- A plate that carries a conveyor's head-shaft bearing and its whole drive, and moves ±15 mm horizontally to tension the chains.
- Datum: the shaft's axis at mid travel. The shaft is 20 mm in diameter.
- Bearing: UCFL204 on the outer face, two M10 bolts 90 mm apart, horizontal, into weld nuts behind the plate (12.5 mm pilots).
- The drive's box is welded to the outer face, 124 mm wide, from 65 mm below to 87 mm above the axis.
- The plate bears on two bars with M8 threads: 99 mm above the axis at ±46 mm, and 83 mm below it at ±30 mm.
- A tensioning stud pushes at axis height on the edge 85 mm towards the inlet; its 8 mm tap must run through.
- Loads: 11 kg up to 195 mm outboard, 48 N m of reaction about the shaft, 1200 N of chain pull.
- While it is being tensioned, the drive must not sag or tip.
- 300 a year.

The upper and lower screws lie just clear of the drive's box, so both rows can be reached with the drive in place. They are 182 mm apart. The lower pair clamps the plate while the drive runs; should its grip slip, the upper pair, 92 mm apart, takes the whole 48 N m of reaction across the plate's slots: 522 N, up on one screw and down on the other.

If all four screws were plain clamps, loosening them would let the drive tip. So the upper slots are 12.3 mm wide and take 12 mm flanged bushes whose screws stay tight: the plate hangs and slides on them. Only the lower pair, in 8.5 mm slots, is loosened. The slots are 42.3 and 38 mm long, which gives both rows their 30 mm of travel.

The plate is 5 mm S235, 169 × 207 mm, laser-cut flat with every opening in one pass. The shaft hole is 27 mm. A notch 7 mm deep in the stud's edge lets the tap run out. It is coated once the stud's lug and the box are welded on.

The model, in FreeCAD:

```python
"""Drive slide. Carries the whole drive; it hangs on two guide bushes and is clamped under the housing."""

import FreeCAD as App
import Part
from FreeCAD import Vector
from math import pi, sin

SIDES = (-1, 1)
CLEARANCE = {4: 4.5, 5: 5.5, 6: 6.6, 8: 9}
WALL = 3
HEAD_FLOOR = 240
NUT_PILOT = {5: 7, 10: 12.5}
PITCH = 25.4
ROLLER = 15.88
HEAD_TEETH = 10
HEAD_R = PITCH / 2 / sin(pi / HEAD_TEETH)
RAIL = 6
RIDE = ROLLER / 2 + 0.1
LOW_RUN = WALL + RAIL + RIDE
HEAD_Y = 1130.3  # where new chains are taut
HEAD_Z = HEAD_FLOOR + LOW_RUN + HEAD_R
TAKE_UP = 15  # each way
UPPER_BAR_Z = 397
SLIDE = 5
SLIDE_START = 1045
SLIDE_END = 1214
UPPER_CLAMP, LOWER_CLAMP = 46, 30  # screws to each side of the shaft
DRIVE_CLAMP_Z, CLAMP_EAR, DRIVE_SLIDE_TOP = 215, 24, 410  # the drive side's clamp screws lie under its housing
DRIVE_CLAMPS = [(HEAD_Y + s * off, z) for off, z in ((UPPER_CLAMP, UPPER_BAR_Z), (LOWER_CLAMP, DRIVE_CLAMP_Z)) for s in SIDES]
GUIDE_BUSH = 12
GUIDE_PLAY = 0.3
TAKE_UP_THREAD = 8
CLAMP_SLOT = 8.5
SLIDE_CORNER = 3
RUN_OUT, RUN_OUT_CORNER = 7, 2.5  # in the slide, for the lug's tap
SHAFT_SLOT = 27
BEARING_BOLTS = 90


def rounded_box(length, width, height, radius, corner):
    """A box with its upright edges rounded."""
    box = Part.makeBox(length, width, height, corner)
    upright = [e for e in box.Edges if e.BoundBox.ZLength > height / 2]
    return box.makeFillet(radius, upright)


def slot(x, y, length, width):
    """A cutter for a slot along x, centred on x, y; length is overall."""
    r = width / 2
    a = length / 2 - r
    z = -SLIDE
    wire = Part.Wire([
        Part.LineSegment(Vector(x - a, y - r, z), Vector(x + a, y - r, z)).toShape(),
        Part.Arc(Vector(x + a, y - r, z), Vector(x + a + r, y, z), Vector(x + a, y + r, z)).toShape(),
        Part.LineSegment(Vector(x + a, y + r, z), Vector(x - a, y + r, z)).toShape(),
        Part.Arc(Vector(x - a, y + r, z), Vector(x - a - r, y, z), Vector(x - a, y - r, z)).toShape(),
    ])
    return Part.Face(wire).extrude(Vector(0, 0, 2 * SLIDE))


def slide(bottom, top, slots):
    """Takes a UCFL204 unit on two M10 weld nuts, 90 apart. Slots: their places, what stands in them, and their width."""
    start = SLIDE_START - HEAD_Y
    part = rounded_box(SLIDE_END - SLIDE_START, top - bottom, SLIDE, SLIDE_CORNER, Vector(start, bottom - HEAD_Z, -SLIDE / 2))
    for places, pin, width in slots:
        for y, z in places:
            part = part.cut(slot(y - HEAD_Y, z - HEAD_Z, 2 * TAKE_UP + pin, width))
    run_out = CLEARANCE[TAKE_UP_THREAD]
    part = part.cut(rounded_box(2 * RUN_OUT, run_out, 2 * SLIDE, RUN_OUT_CORNER, Vector(start - RUN_OUT, -run_out / 2, -SLIDE)))
    part = part.cut(Part.makeCylinder(SHAFT_SLOT / 2, 2 * SLIDE, Vector(0, 0, -SLIDE)))
    for s in SIDES:
        part = part.cut(Part.makeCylinder(NUT_PILOT[10] / 2, 2 * SLIDE, Vector(s * BEARING_BOLTS / 2, 0, -SLIDE)))
    return part


guide = GUIDE_BUSH + GUIDE_PLAY

result = slide(DRIVE_CLAMP_Z - CLAMP_EAR / 2, DRIVE_SLIDE_TOP, [(DRIVE_CLAMPS[:2], guide, guide), (DRIVE_CLAMPS[2:], TAKE_UP_THREAD, CLAMP_SLOT)])
Part.show(result)
```
